- Seals the joint between a gate valve's body and bonnet, and centres one on the other.
- Datum: middle of the joint, z up. The two iron faces are held 2.5 mm apart by four stops, 36 mm across, at (±82, ±77), cut away where the grooves pass.
- Each face has a groove 10 mm wide and 2.5 deep. Its middle line is two half circles of radius 76 about y = ±31, joined by straights.
- The joint's outline is eight-sided, with corners at (±106, ±89) and (±41, ±147).
- Water at 20.7 bar from inside, 41.4 bar on test, 0 to 80 °C.
- Bolt torque varies from fitter to fitter and must not change the seal.
- 3,000 a year.

Because the stops fix the gap, the seal can be a bead of known squeeze. From groove floor to groove floor is 2.5 + 2.5 + 2.5 = 7.5 mm. A bead 9.5 mm high is squeezed by 2 mm, or 21%.

It is 6.5 mm wide in a 10 mm groove. Its section is about 56 mm² in 75 mm² of groove and gap, so the rubber has somewhere to bulge. The bead lies 0.3 mm from the grooves' outer walls, which centres the bonnet and backs the rubber against the water's push.

A web 2.3 mm thick fills the joint outside the bead without being squeezed. Holes of 37 mm clear the stops, and the edge stays 2 mm inside the castings. EPDM suits the hot water, and bead and web are moulded in one piece in a mould that opens across the joint.

CAD program (CadQuery, mm):

```python
"""Gasket. Origin in the middle of its thickness; the bead lies against the grooves' outer walls and centres the bonnet."""

import math
import cadquery as cq

DRAFT = 1.2
SLOPE = math.tan(math.radians(DRAFT))
JOINT_CORNERS = [(106, 89, 18), (41, 147, 36)]  # bonnet joint: x, y, radius
BOLT_X = 82
BOLT_Y = 77
BOLTS = [(sx * BOLT_X, sy * BOLT_Y) for sx, sy in ((1, 1), (-1, 1), (-1, -1), (1, -1))]
GASKET_INSET = 2
STOP_D, STOP_PLAY = 36, 0.5  # round the bolts
GROOVE_R = 76
GROOVE_Y = 31
GROOVE_W = 10
BEAD_W, BEAD_H, BEAD_PLAY, GASKET_T = 6.5, 9.5, 0.3, 2.3  # drawn free; the bead is squeezed by a fifth, the web round it not at all


def mirrored(points):
    """The corners of an outline that is symmetric left and right, from those of its right half."""
    return points + [(-x, y) for x, y in points[::-1] if x]


def quartered(points):
    """The same for one that is symmetric about both axes, from its first quarter."""
    half = mirrored(points)
    return half + [(x, -y) for x, y in half[::-1] if y]


def round_corners(wire, corners):
    """Rounds the corners (x, y, radius) of a wire, and their mirror images."""
    for x, y, radius in corners:
        vertices = [v for v in wire.Vertices() if math.dist((abs(v.X), abs(v.Y)), (abs(x), abs(y))) < 0.01]
        wire = wire.fillet2D(radius, vertices)
    return wire


def joint_outline(inset=0):
    """The eight-sided bonnet joint; each square side draws from its middle."""
    (x1, y1, _), (x2, y2, _) = JOINT_CORNERS
    corners = [(x1 + y1 * SLOPE, 0, 200), *JOINT_CORNERS, (0, y2 + x2 * SLOPE, 200)]
    points = [cq.Vector(x, y, 0) for x, y in quartered([c[:2] for c in corners])]
    outline = round_corners(cq.Wire.makePolygon(points, close=True), corners)
    return outline.offset2D(-inset)[0] if inset else outline


def slot(width, height):
    """A slot along the joint's opening, centred on the origin."""
    return (
        cq.Workplane("XY", origin=(0, 0, -height / 2))
        .slot2D(2 * GROOVE_Y + width, width, 90)
        .extrude(height)
    )


def track(radius, width, height):
    """A band of that width round the joint's opening, whose middle line has that radius at both ends."""
    return slot(2 * radius + width, height).cut(slot(2 * radius - width, height))


radius = GROOVE_R + (GROOVE_W - BEAD_W) / 2 - BEAD_PLAY
bead = track(radius, BEAD_W, BEAD_H).faces("|Z").edges().fillet(2.5)

stops = (
    cq.Workplane("XY", origin=(0, 0, -GASKET_T / 2))
    .pushPoints(BOLTS)
    .circle(STOP_D / 2 + STOP_PLAY)
    .extrude(GASKET_T)
)
web = (
    cq.Workplane("XY")
    .add(joint_outline(GASKET_INSET))
    .toPending()
    .extrude(GASKET_T / 2, both=True)
    .cut(slot(2 * radius, GASKET_T))
    .cut(stops)
)

result = bead.union(web)
```
